- A throwaway tube that holds a 20 µL sample while it is frozen and measured.
- Datum: the top face of the 4 mm disc it hangs in, through an 8.3 mm hole. A tray lies 27.5 below.
- A cold metal well rises round it and lifts it by 1. Counted from the plane the tube hangs by, the well's bore narrows from 7.6 at 15.8 down to 4.6 at 19, then to 4.2 at 24.5, and ends just below 25.
- From above comes a probe: a pilot 6.2 across and 3 long enters the mouth, a shoulder 8 across presses on the top with 3 N, and a 0.8 mm sensor reaches 24.5 below that top.
- A plate with a 9 mm hole strips the tube off the probe.
- A 2 mm pin taps the wall 21 below that hanging plane, with 3 N at most.
- Cooled to about -10 °C, quickly.
- 2,800 a year go out with instruments; refills come on top.

Heat has to leave 20 µL quickly, so the sample sits in a narrow tip that lies close in the well. The tube is moulded in clear polypropylene on a core pin and gated at the rim, away from the surfaces that touch well and sample. A throwaway piece with refills on top pays for its mould.

The body tapers from 8 to 7.4 mm over 16 mm, about 1° a side, which also frees it from the mould. A cone then leads to the tip, 4.6 to 4.2 mm. That cone is the seat in the well.

The wall is 0.75 mm, thin for the heat's sake. Inside, the tip is about 2.7 to 3.1 mm wide, and 20 µL stands 3.4 mm deep. The floor lies 0.75 mm below the sensor's end, so the sensor dips well in without touching.

The rim is 10.5 mm across and 1 thick: too wide for the disc's hole and for the stripping plate's. The mouth, 6.5 mm, centres the pilot.

CAD program (CadQuery, mm):

```python
"""Sample tube. Hangs by its rim at z = 0; the narrow tip holds 20 microlitres."""

import cadquery as cq

TUBE_D = 8
TUBE_RIM_D = 10.5
TUBE_RIM_T = 1
TUBE_DROP = 25
TUBE_WALL = 0.75
TUBE_SHAPE = ((TUBE_D / 2, 0), (3.7, -16), (2.3, -19), (2.1, -TUBE_DROP + 1), (1.3, -TUBE_DROP))


def turned(*profile):
    """A solid of revolution about z through (radius, z) points."""
    return cq.Workplane("XZ").polyline(profile).close().revolve(360, (0, 0), (0, 1))


def tube_blank():
    return turned((0, TUBE_RIM_T), (0, -TUBE_DROP), *TUBE_SHAPE[::-1], (TUBE_RIM_D / 2, 0), (TUBE_RIM_D / 2, TUBE_RIM_T))


bore = turned(
    (0, TUBE_RIM_T),
    (0, TUBE_WALL - TUBE_DROP),
    (0.9, TUBE_WALL - TUBE_DROP),
    *[(r - TUBE_WALL, z + 0.3) for r, z in TUBE_SHAPE[3:0:-1]],
    (TUBE_D / 2 - TUBE_WALL, TUBE_RIM_T),
)

result = tube_blank().cut(bore)
```
